Sawdust falls on the toothed rack that drives a robot's carriage, and a fixed cover must keep it off the teeth and the mesh. Measure from the rack's pitch line (x = 0, positive away from the pinion) and the top of the ledge under it (z = 0). The rack fills x 0 to 35 and z 3 to 42. The passing pinion reaches up to z = 45; its 46 mm shaft rises above it, no nearer than x = −25. The gearbox's nose passes over at z = 60. The ledge runs on to x = 132 and has M6 threads along x = 74, five to each cover, 680 mm apart. Two covers share 5680 mm of rack. They carry no load but a careless boot. 300 are needed a year.

The pinion runs along the open side of the rack, so the cover can only be held from behind. That makes it a Z: a foot on the ledge, an upright behind the rack, and a roof over the teeth.

It is 2 mm S235 sheet, laser-cut and bent twice on the brake at 3 mm inside radius, then powder coated. The roof's underside is at z = 49, 4 mm above the pinion, and its top at 51 stays 9 mm under the gearbox. It reaches 20 mm past the pitch line, which covers the mesh and still leaves 5 mm to the pinion's shaft. The upright stands 15 mm behind the rack.

The foot is 40 mm wide and has five 6.6 mm holes. Each cover is 2838 mm long, which leaves a 2 mm gap where two meet. The cut edges are broken 0.3 mm for the fitters' hands.

CAD program (FreeCAD, mm):

```python
"""Rack cover. X runs as in the brief, but the pitch line is at X = -752; Y is up, with the ledge's top at Y = 67; Z runs along the rack from the cover's middle."""

import math
import FreeCAD as App
import Part
from FreeCAD import Vector

X, Z = Vector(1, 0, 0), Vector(0, 0, 1)
UPRIGHT = App.Placement(Vector(0, 0, 0), App.Rotation(X, 90))  # stands the cover up: its Y turns to Z, and its Z to -Y; the screws are placed as it stands
CLEARANCE = {3: 3.4, 4: 4.5, 5: 5.5, 6: 6.6, 8: 9, 10: 11, 12: 13.5, 16: 17.5, 20: 22, 24: 26}
EDGE_BREAK = 0.3  # chamfer on the sheet's outer edges


def spaced(count, pitch):
    return [pitch * (k - (count - 1) / 2) for k in range(count)]


def fold(path, thickness, radius, width):
    """Sheet folded along Z: path gives the corners of one face in XY, and the metal lies to its left."""
    points, t = [Vector(x, y, 0) for x, y in path], thickness
    runs = [(b - a).normalize() for a, b in zip(points, points[1:])]
    sides, corners = [], []
    for offset in (0, t):
        first = last = points[0] + Z.cross(runs[0]) * offset
        edges = []
        for corner, a, b in zip(points[1:], runs, runs[1:]):
            left = 1 if a.cross(b).z > 0 else -1
            r = radius + t * (left > 0)
            back = r * math.tan(a.getAngle(b) / 2)
            start = corner - a * back + Z.cross(a) * offset
            end = corner + b * back + Z.cross(b) * offset
            centre = corner - a * back + Z.cross(a) * (r * left)
            middle = centre + (corner - centre).normalize() * (r - left * offset)
            edges += [Part.LineSegment(last, start).toShape(), Part.Arc(start, middle, end).toShape()]
            last = end
        end = points[-1] + Z.cross(runs[-1]) * offset
        sides.append([*edges, Part.LineSegment(last, end).toShape()])
        corners += [first, end]
    near = Part.LineSegment(corners[2], corners[0]).toShape()
    far = Part.LineSegment(corners[1], corners[3]).toShape()

    profile = Part.Face(Part.Wire([*sides[0], far, *reversed(sides[1]), near]))
    profile.translate(Vector(0, 0, -width / 2))
    sheet = profile.extrude(Vector(0, 0, width))

    rims = [e for e in sheet.Edges if abs(abs(e.CenterOfMass.z) - width / 2) < 1e-3 and abs(e.Length - t) > 1e-3]
    long_edges = [e for e in sheet.Edges if any((e.CenterOfMass - corner).Length < 1e-3 for corner in corners)]
    return sheet.makeChamfer(EDGE_BREAK, rims + long_edges)


BED_T = 3
RAIL_L = 5680
RACK_X = -752
RACK_Z = 70
LEDGE_Z = RACK_Z - BED_T
SHEET_T = 2

# a roof over the teeth and the mesh
RACK_COVER = fold(
    [(RACK_X - 20, RACK_Z + 46), (RACK_X + 50, RACK_Z + 46), (RACK_X + 50, LEDGE_Z), (RACK_X + 90, LEDGE_Z)],
    SHEET_T, 3, RAIL_L / 2 - 2)

# The cover's screws are grade 8.8, set with thread lock
SCREW_SIZE = 6  # ISO7380, 12 long
RACK_COVER_SCREWS = [Vector(RACK_X + 74, y, LEDGE_Z + SHEET_T) for y in spaced(5, 680)]

to_cover = UPRIGHT.inverse()
down = to_cover.Rotation.multVec(Vector(0, 0, -1))
holes = [Part.makeCylinder(CLEARANCE[SCREW_SIZE] / 2, SHEET_T, to_cover.multVec(p), down) for p in RACK_COVER_SCREWS]

result = RACK_COVER.cut(holes)
Part.show(result)
```
